Close the gap round the root of a robot's thumb, so that crumbs and fingers stay out of the palm.

- Palm: a flat rim, 41 mm outside, round a 37 mm opening. This rim is the datum.
- Thumb: its bare metal root, 18 mm wide, leaves through the opening. The hard cover, with a rounded section of about 29 × 31 mm, starts farther out: 14 mm from the rim on the finger side and 26 mm on the wrist side with the thumb open, 4.5 mm and 32 mm with it fully bent. With the thumb swung fully out, the cover's edge comes level with the rim on the outer side, about 2.5 mm outside it.
- Motion: the thumb swings through about 67° and bends through about 47°, often both at once, thousands of times. The drives are small, so resistance must be low.
- Fitting: it passes over the thumb before the thumb's hard cover goes on.
- Indoor light and air, and wiping with water-based cleaners. No oil.
- 100 a year.

The closure has to follow two motions with little force, so it is a short bellows: folds bend where a plain sleeve would have to stretch. EPDM ages well in light and air, and no oil reaches it here.

The root is a flat ring, 41 mm outside, 1.8 mm wide and 0.5 mm thick, which is glued to the rim outside the 37 mm opening. From there the wall makes two outward folds, 9.5 mm deep and 60 mm across, and ends 30 mm out in a cuff 4 mm long. Once the cover is on, the cuff is pulled over its edge and glued there. The cover is about 100 mm round and the cuff's 30 mm bore 94 mm, so the cuff sits stretched by about 6 %. A boot of 14 mm with a free end would not close the gap. On the wrist side the cover starts 12 mm beyond such an end with the thumb open, and 18 mm beyond it with the thumb bent. Only the metal root would stand in the bore, with about 7 mm open on each side, so crumbs would get in and a fingertip could reach the moving root.

With bend and swing together the boot has to span up to about 45 mm on the wrist side, so there are about 50 mm of wall along the folds. With the thumb swung fully out, the same wall has to fit the 2.5 mm between rim and cover. So it has two deep outward folds instead of many shallow ones, and a wall of about 0.5 mm: four layers, which shut to 2 mm. That is close, so a first boot must be tried at the ends of both motions, to see that it is not nipped and that the drives move it easily.

The wall of the folds is about 0.5 mm thick, thin enough to flex easily. The cuff, which only has to hold, is 1 mm thick.

It is compression-moulded over a folded core. The boot is pulled off cuff first, so the root ring, with its bore of 37.4 mm, has to pass over the core's folds, which are 58 mm across. That is about 55 % of stretch, which soft EPDM bears. The core can stay in one piece, which keeps the tool cheap.

The part in CadQuery (millimetres):

```python
"""Thumb boot."""

import cadquery as cq

BOOT_R = 20.5
BOOT_L = 30

BOOT_WALL = 1  # along the radius; the slope of the folds makes it 0.5 through the wall
BOOT_FOOT = 1.8  # width of the flat ring that is glued to the rim
# radius, height: two outward folds, all of one slope, then the cuff that is glued over the cover's edge
BOOT_FOLDS = [(BOOT_R, 0.5), (30, 6.2), (BOOT_R, 11.9), (30, 17.6), (16, 26), (16, BOOT_L)]

result = (
    cq.Workplane("XZ")
    .polyline([
        (BOOT_R - BOOT_FOOT, 0),
        (BOOT_R, 0),
        *BOOT_FOLDS,
        *[(r - BOOT_WALL, z) for r, z in BOOT_FOLDS[::-1]],
        (BOOT_R - BOOT_FOOT, BOOT_FOLDS[0][1]),
    ])
    .close()
    .revolve(360, (0, 0, 0), (0, 1, 0))
)
```
